When a hand planer is put down, something must keep its rear sole off the bench so that the knives don't touch. When it planes, that thing must fold away by itself.

1. It turns on a fixed 3 mm pin, 7.5 mm inside the sole surface.
2. It works through a window in the sole 16.6 mm wide. The front wall is 5.1 mm ahead of the pin and is the upright stop; the rear wall is 17.2 mm behind.
3. Upright, it holds the sole at least 8 mm off the bench. It folds 90 degrees rearward and then lies wholly below the surface, on a stop 5 mm from the pin's axis.
4. A return spring sits round the pin: 5.2 mm outside, 10.2 mm long, with a 9 mm leg pushing on the foot.
5. Load: up to 55 N, the planer's whole weight.
6. It must not scratch planed wood. 30,000 a year.

Wood slides over this part on every pass, so I use a plastic, moulded glass-filled nylon (PA6-GF30), with rounded tip edges.

It is a block 10 x 16 mm that reaches 16.5 mm from the pin. Upright it stands 9 mm out of the sole. Folded, its upper face lies 2.5 mm under the surface. The pin end is rounded to 5 mm radius, so it turns without catching the stop.

The block is hollow, which keeps the walls near 2.5 mm. At the pin the hollow opens through front and back, leaving two cheeks 11 mm apart; the spring's coil sits between them and its leg runs up inside. A 3.3 mm cross hole turns freely on the pin.

The full 55 N on two 2.5 mm cheeks is 55 / (2 x 2.5 x 3) = 4 MPa. The width leaves 0.3 mm at each side of the window.

The part in CadQuery (millimetres):

```python
"""Parking foot."""

import cadquery as cq

WALL, DRAFT = 2.5, 1
FOOT_T = 10
FOOT_W = 16
FOOT_L = 16.5
PIN_D = 3


def prism(length, width, start, end, draft=DRAFT):
    """A rectangle drawn from one height to another, narrowing by the draft."""
    solid = cq.Workplane("XY").rect(length, width).extrude(abs(end - start), taper=draft)
    if end < start:
        solid = solid.mirror("XY")
    return solid.translate((0, 0, start))


def axle(d, length):
    """A cylinder across the origin, along y."""
    return cq.Workplane("XZ").circle(d / 2).extrude(length / 2, both=True)


def parking_foot_forms():
    """About its pin; it stands along z and folds toward +x."""
    outside = (
        prism(FOOT_T, FOOT_W, 0, FOOT_L, 0.6)
        .faces(">Z").edges().fillet(1.5)
        .union(axle(FOOT_T, FOOT_W).intersect(prism(12, FOOT_W, 0, -6)))
    )
    room = (
        prism(FOOT_T - 4.6, FOOT_W - 5, -1, FOOT_L - WALL, 0.6)
        .union(prism(FOOT_T + 2, FOOT_W - 5, -FOOT_T / 2 - 1, 3.5, 0.6))
    )
    return outside, room


outside, room = parking_foot_forms()
result = outside.cut(room).cut(axle(PIN_D + 0.3, 2 * FOOT_W))
```
